- A folding handle column turns on two short pins, one each side. This part gives each pin its bearing inside the column.
- Column: folded S355 sheet, 4 mm thick, side walls 242 mm apart inside, each with a 20.6 mm hole on the hinge axis.
- Pin: 19.95 mm diameter, from outside through the wall; its length is cut to suit and a circlip holds its inner end.
- Keep clear: cables and a gas spring need 85 mm each side of the column's centre.
- Load: 7.5 kN across each pin when the operator leans on the level column with 1500 N.
- Movement: 140°, by hand, a few times a day; dust and rain.
- Number: 400 a year.

The column's wall alone is too thin for a hinge. On 4 mm of sheet, 7.5 kN would press with 94 MPa, and the hole would soon wear oval.

A plain turned ring, 22 mm long, brings that down to 7500/(20 × 22) = 17 MPa. It also leaves 14 mm to the space kept for cables and spring.

The bore is 20.1 mm, tighter than the wall's 20.6 mm hole, so the pin bears in the boss and not on the sheet's edge.

An outside diameter of 36 mm leaves a wall of 8 mm, enough to take a fillet weld all round without closing the bore much. Mild steel S235 welds readily to the column. The inner end is square and gives the circlip a flat face to run against. Small chamfers lead the pin in.

CAD program (CadQuery, mm):

```python
"""Pivot boss."""

import cadquery as cq

COLUMN_PIN = 20

BOSS_L = 22

result = (
    cq.Workplane("XY")
    .circle(36 / 2)
    .circle((COLUMN_PIN + 0.1) / 2)
    .extrude(BOSS_L)
    .faces("<Z or >Z")
    .edges()
    .chamfer(0.5)
)
```
